Please design the handle of a hand-held photomask pick, 200 a year, with next to no tooling money. Datum is the lever's pivot axis, across the tool; x runs to the tail, z up.

- Pivot: 3 x 26 dowel pin at 0, 0. The 16 mm wide lever turns 10.5 degrees. At rest it bears on a front face at x = -11.5, z 20 to 22; squeezed, on a level face at z = 20, with 100 N from the fingers.
- Arm: 5 mm square steel bar, centreline z = 28, running forward from x = 17.5. Dowel pins 2.5 x 24 at x = -3.5 and 11. Moment 1.7 N·m.
- Screw: M3 x 20, entering the top at x = 110.8, z = 23.7, its head end leaning 15 degrees tailward. The 5.5 x 3 head travels from flush to 7.5 deep. A 12 mm spring seat stops 16.5 down the axis.

At most 30 wide and 150 g. It meets isopropanol and ultrasonic baths, and must leak static.

Static and weight point to dissipative acetal; aluminium would weigh well over 200 g. With no money for a mould, it is milled from plate.

The body is a channel 27 mm wide. The slot for the lever is 16.4 mm, 0.2 clear on each side, which leaves 5.3 mm walls for the pivot pin. It is open below and at both ends, so baths drain. Its roof is level at z = 20 for the lever's open stop, then slopes 15 degrees so that the spring seat lands square.

The screw's recess is 6 mm wide and 10.5 deep, for 7.5 of travel and a 3 mm head. That leaves 6 mm of thread, two diameters.

The bar lies flush in a slot 5.05 wide and 5.5 deep, so the pins locate it and not the floor. The moment puts 1,700/14.5 = 117 N on each pin, about 2.5 MPa on the acetal. Pin bores are 0.03 under size for a press fit. The outer edges are rounded 2 mm for a glove.

CAD program (CadQuery, mm):

```python
"""Handle."""

from math import asin, cos, radians, sin, sqrt, tan
import cadquery as cq

BAR = 5
BAR_SLOT = BAR + 0.05
SLOT_DEPTH = BAR + 0.5  # the pins locate the bar, and the gap behind it rinses out
SLOT_R = 1.5
BRIDGE_END = 17.5
BRIDGE_PINS = (-3.5, 11)  # x
PIN_D, PIVOT_D = 2.5, 3
PRESS = 0.03
CHEEK_BORE, WALL_BORE = PIN_D - PRESS, PIVOT_D - PRESS
LEVER_W = 16
HANDLE_W = 27
CHANNEL_W = LEVER_W + 0.4
FRONT, REAR = -11.5, 136
TOP, BOTTOM = 30.5, -9.5
CROWN_X, CROWN_R = 59, 200  # where the top starts to droop, and its radius
DROOP_X, DROOP, DROOP_R = 70, 11, 100  # the same for the lower edge, with its angle
CORNER_R = 5
HANDLE_EDGE_R = 2
ROOF, ROOF_R = 20, 60  # the channel's roof at the front, and its bend
ROOF_TAIL = 1.5  # its height at the tail
TILT = 15
SCREW_D = 3
HEAD_H = 3
SCREW_SUNK = 3.5  # a grip of 13 N, of which carrying the tool by its lever takes 6; backed out flush, 11 N
SCREW_IN = 4  # further, until the head bottoms in its recess: 15 N
RECESS_D, RECESS_DEPTH = 6, SCREW_SUNK + HEAD_H + SCREW_IN
ROOF_T = RECESS_DEPTH + 2 * SCREW_D  # the roof's thickness at the adjuster
BRIDGE_Z = TOP - BAR / 2
UP = cq.Vector(sin(radians(TILT)), 0, cos(radians(TILT)))
ADJUSTER = cq.Vector(CROWN_X, 0, TOP - CROWN_R) + UP * CROWN_R


def on_axis(depth):
    return ADJUSTER - UP * depth


def across(width):
    """A workplane from which extruding by that width is symmetric about the XZ plane."""
    return cq.Workplane("XZ", origin=(0, width / 2, 0))


def arm_slot(length):
    """An open slot for that length of bar; its corners round off beyond the bar's end."""
    return (
        cq.Workplane("XY", origin=(FRONT, 0, TOP - SLOT_DEPTH))
        .box(2 * (length + SLOT_R), BAR_SLOT, SLOT_DEPTH, centered=(True, True, False))
        .edges("|Z")
        .fillet(SLOT_R)
    )


def handle_blank():
    crown_end = (REAR, TOP - CROWN_R + sqrt(CROWN_R**2 - (REAR - CROWN_X) ** 2))
    tail_end = (REAR, BOTTOM - (REAR - DROOP_X) * tan(radians(DROOP)))
    half = asin((REAR - CROWN_X) / CROWN_R) / 2
    crown_mid = (CROWN_X + CROWN_R * sin(half), TOP - CROWN_R + CROWN_R * cos(half))
    return (
        across(HANDLE_W)
        .moveTo(CROWN_X, TOP)
        .lineTo(FRONT, TOP)
        .lineTo(FRONT, BOTTOM)
        .lineTo(DROOP_X, BOTTOM)
        .lineTo(*tail_end)
        .lineTo(*crown_end)
        .threePointArc(crown_mid, (CROWN_X, TOP))
        .close()
        .extrude(HANDLE_W)
        .edges(cq.selectors.NearestToPointSelector((DROOP_X, 0, BOTTOM)))
        .fillet(DROOP_R)
        .edges("|Y")
        .edges("<X or >X")
        .fillet(CORNER_R)
        .faces("|Y")
        .edges()
        .fillet(HANDLE_EDGE_R)
    )


ROOF_KNEE, ROOF_HEEL = ((on_axis(ROOF_T).x + (on_axis(ROOF_T).z - z) / tan(radians(TILT)), z) for z in (ROOF, ROOF_TAIL))

channel = (
    across(CHANNEL_W)
    .polyline([(FRONT, ROOF), (FRONT, -TOP), (REAR, -TOP), (REAR, ROOF_TAIL), ROOF_HEEL, ROOF_KNEE])
    .close()
    .extrude(CHANNEL_W)
    .edges(cq.selectors.NearestToPointSelector((ROOF_KNEE[0], 0, ROOF_KNEE[1])))
    .fillet(ROOF_R)
)

# the channel's rims, below and at both ends, but not its roof
handle = (
    handle_blank()
    .cut(channel)
    .edges()
    .filter(lambda e: abs(abs(e.Center().y) - CHANNEL_W / 2) < 1e-3 and e.BoundingBox().zmin < 0)
    .fillet(HANDLE_EDGE_R)
)

pivot_bore = across(2 * HANDLE_W).circle(WALL_BORE / 2).extrude(2 * HANDLE_W)
bridge_bores = (
    across(2 * HANDLE_W)
    .pushPoints([(x, BRIDGE_Z) for x in BRIDGE_PINS])
    .circle(CHEEK_BORE / 2)
    .extrude(2 * HANDLE_W)
)

result = (
    handle.cut(arm_slot(BRIDGE_END - FRONT))
    .cut(pivot_bore)
    .cut(bridge_bores)
    .copyWorkplane(cq.Workplane(cq.Plane(origin=ADJUSTER, xDir=(0, 1, 0), normal=UP)))
    .cboreHole(SCREW_D, RECESS_D, RECESS_DEPTH)
)
```
